- A child presses this peg with one finger to open a toy's claw. It must take no more than 15 N and come back by itself.
- Datum: the peg's axis, 14.5 mm behind the jaw's pin, and the forearm's middle level.
- It slides in a 6.3 mm hole. The forearm's skin is 14.8 mm up, a ceiling rib 10.75 mm up, and a stop rib 2.2 mm up.
- The jaw's tail ends 11.2 mm behind its pin. It is 3 mm wide, centred on the peg's line, with its rounded top edge 2 mm up. Push it 5.5 mm to the right; it resists with up to 5.6 N.
- A wall 5.65 mm left of the axis can take the side thrust.
- The fixed jaw's tail lies under the moving one's, with its top 5.6 mm below the middle level.
- Return spring: 3 mm outside, 24 mm free, 0.25 N/mm, standing on a seat 0.8 mm up.
- 60,000 a year.

Pressing down has to become a push sideways, and a wedge does it in one piece. The stem's top stands 22 mm up, 7.2 mm proud of the skin, so a stroke of 7 mm brings it nearly flush. Over 7.7 mm of height the wedge's nose moves 6.05 mm, a slope of 38°, which gives the tail its 5.5 mm.

At a friction of 0.2 the ramp asks 5.6 x tan 49° = 6.5 N, the back wall adds 1 N and the spring 3 N. The wedge is loaded 4.2 mm ahead of the axis, so it also tilts the stem in its hole, which is only 4 mm long from ceiling rib to skin: 7.5 x 4.2 / 4 = 7.9 N on each of two edges, or 3 N more of friction. That makes about 14 N in all, within the 15 N but with little to spare. At a friction of 0.25 it would be 16 N, so measure the first mouldings, and grease stem and wedge if they need more than 15 N. The slope is steep enough for the tail to push the peg back too. I mould it in acetal because it slides on ABS without grease.

A flange 1.5 mm thick rests under the ceiling rib and meets the stop after 7 mm. The wedge then ends 0.1 mm above the fixed jaw's tail. The spring stands inside the stem, in a bore of 3.5 mm that leaves 1.6 mm of roof. It is 19.6 mm long there and pushes with 1.1 N at rest, so the peg does not rattle.

The part in CadQuery (millimetres):

```python
"""Claw peg. Its wedge of 38 degrees pushes the moving jaw's tail aside; its own spring brings it back."""

import cadquery as cq

WALL = 1.6
PEG_D = 6
PEG_TOP = 22
PEG_SEAT = 0.8
PEG_SPRING = dict(wire=0.3, outer=3, active_coils=16, free_length=24, fitted_length=PEG_TOP - WALL - PEG_SEAT)

PEG_FLANGE = (9.2, 10.7)
WEDGE = (-4.8, 1.25)
WEDGE_Y = (-5.3, -3.1)


def peg_core():
    start = PEG_FLANGE[0] - 1
    return (
        cq.Workplane("XY", origin=(0, 0, start))
        .circle((PEG_SPRING["outer"] + 0.5) / 2)
        .extrude(PEG_TOP - WALL - start, taper=0.6)
    )


(low, high), (front, back) = PEG_FLANGE, WEDGE_Y


def ramp(nose, level, lean, r=0.95):
    """The wedge's outline at that level, with its nose rounded."""
    right, y0, y1 = 5.5 - lean, front + lean, back - lean
    return (
        cq.Workplane("XY", origin=(0, 0, level))
        .moveTo(right, y0)
        .lineTo(right, y1)
        .lineTo(nose + r, y1)
        .tangentArcPoint((nose, y1 - r), relative=False)
        .lineTo(nose, y0 + r)
        .tangentArcPoint((nose + r, y0), relative=False)
        .close()
        .val()
    )


peg = (
    cq.Workplane("XZ")
    .polyline([(0, high), (PEG_D / 2, high), (PEG_D / 2 - 0.12, PEG_TOP), (0, PEG_TOP)])
    .close()
    .revolve(360, (0, 0, 0), (0, 1, 0))
    .edges(">Z")
    .fillet(0.7)
)

# flange; the wedge is lofted below it
flange = cq.Workplane("XY", origin=(WEDGE[0] - 0.25, front, low)).box(
    5.5 - (WEDGE[0] - 0.25), 3.6 - front, high - low, centered=False
)
wedge = cq.Solid.makeLoft([ramp(WEDGE[0], low, 0), ramp(WEDGE[1], 1.5, 0.1)], True)

result = peg.union(flange).union(cq.Workplane(obj=wedge)).cut(peg_core())
```
